One such disc on each side of a robot joint joins the gear wheel inside to the arm link outside, and turns in a dry plain bearing. Heights are from the housing's side face.

- Bearing: PTFE, bore 40 mm, with a sliding face at +4.5 mm out to 54 mm diameter.
- Wheel: end face at -4.3 mm, with a centring recess 39.97 mm across and 1.5 mm deep.
- Link: flat sheet at +10.5 mm, with 5.5 mm holes at 0, 120 and 240 degrees on a 31 mm circle. Nothing may stand above that face.
- On the same circle the wheel has 4.2 mm through holes at 60, 180 and 300 degrees. The wheel also has 4 mm pin holes at 90 and 270, and so has the link, but only at one of the two discs.
- An 8 mm hose passes through a 20 mm bore.
- Torque up to 8 Nm, all through one disc at worst.
- Wet, no grease; 20 a year.

Play in a dry bearing must not change with water, so the disc is aluminium, turned and hard anodised, rather than a polymer that swells.

A 39.93 mm spigot runs in the 40 mm liner and reaches 1.5 mm into the wheel, so one diameter both carries the joint and centres the gear. The 60 mm flange starts at 4.65 mm, 0.15 mm above the sliding face.

Three M5 threads take the link. Between them, 4.2 mm holes let M4 screws clamp both discs to the wheel. Hexagonal pockets, 7.3 mm across flats and 4.8 mm deep, sink heads or nuts below the link's face and keep the nuts from turning.

Torque goes through pins, not friction. At 15.5 mm radius two pins share 8 Nm with 258 N each. Over the 5.8 mm of disc below the housing's face that presses the hole with 11 MPa.

CAD program (CadQuery, mm):

```python
"""Disc 20."""

import cadquery as cq

bore = 20
disc_d = 60
bolt_circle = 31
bolts = 3
bolt_start = 0
ring_height = 10.5
spigot = 40
nut_pocket = 4.8
pin_angle = 90

RING_T = 4
RING_PILOT = 4
DISC_PILOT = 1.5
RING_LINER_PROUD = 0.5
SPIGOT_PLAY, RING_PLAY, HUB_GAP = 0.07, 0.15, 0.3  # across the spigot, under each flange and at each end of the hub
PIN_D = 4
NUT_POCKET = 7.3

# From the housing's face: the spigot runs in the ring's liner and centres the wheel, the flange slides on the liner's flange.
low = -RING_PILOT - HUB_GAP - DISC_PILOT
top = ring_height
under = RING_T + RING_LINER_PROUD + RING_PLAY
spigot_r = (spigot - SPIGOT_PLAY) / 2
section = [
    (spigot_r - 0.5, low),
    (spigot_r, low + 0.5),
    (spigot_r, under),
    (disc_d / 2, under),
    (disc_d / 2, top - 0.8),
    (disc_d / 2 - 0.8, top),
    (bore / 2 + 1, top),
    (bore / 2, top - 1),
    (bore / 2, low + 1),
    (bore / 2 + 1, low),
]
disc = cq.Workplane("XZ").polyline(section).close().revolve(360, (0, 0, 0), (0, 1, 0))

tie_start = bolt_start + 180 / bolts
for start, count, d in ((bolt_start, bolts, 5), (tie_start, bolts, 4.2), (pin_angle, 2, PIN_D)):
    disc = (
        disc.faces(">Z")
        .workplane(origin=(0, 0, 0))
        .polarArray(bolt_circle / 2, start, 360, count)
        .hole(d)
    )

# Hexagons with a flat toward the bore.
pocket = (
    cq.Workplane("XY")
    .polygon(6, NUT_POCKET, circumscribed=True)
    .extrude(-nut_pocket)
    .edges("|Z")
    .fillet(1.05)
    .translate((bolt_circle / 2, 0, top))
)
for k in range(bolts):
    disc = disc.cut(pocket.rotate((0, 0, 0), (0, 0, 1), tie_start + 360 * k / bolts))

result = disc
```
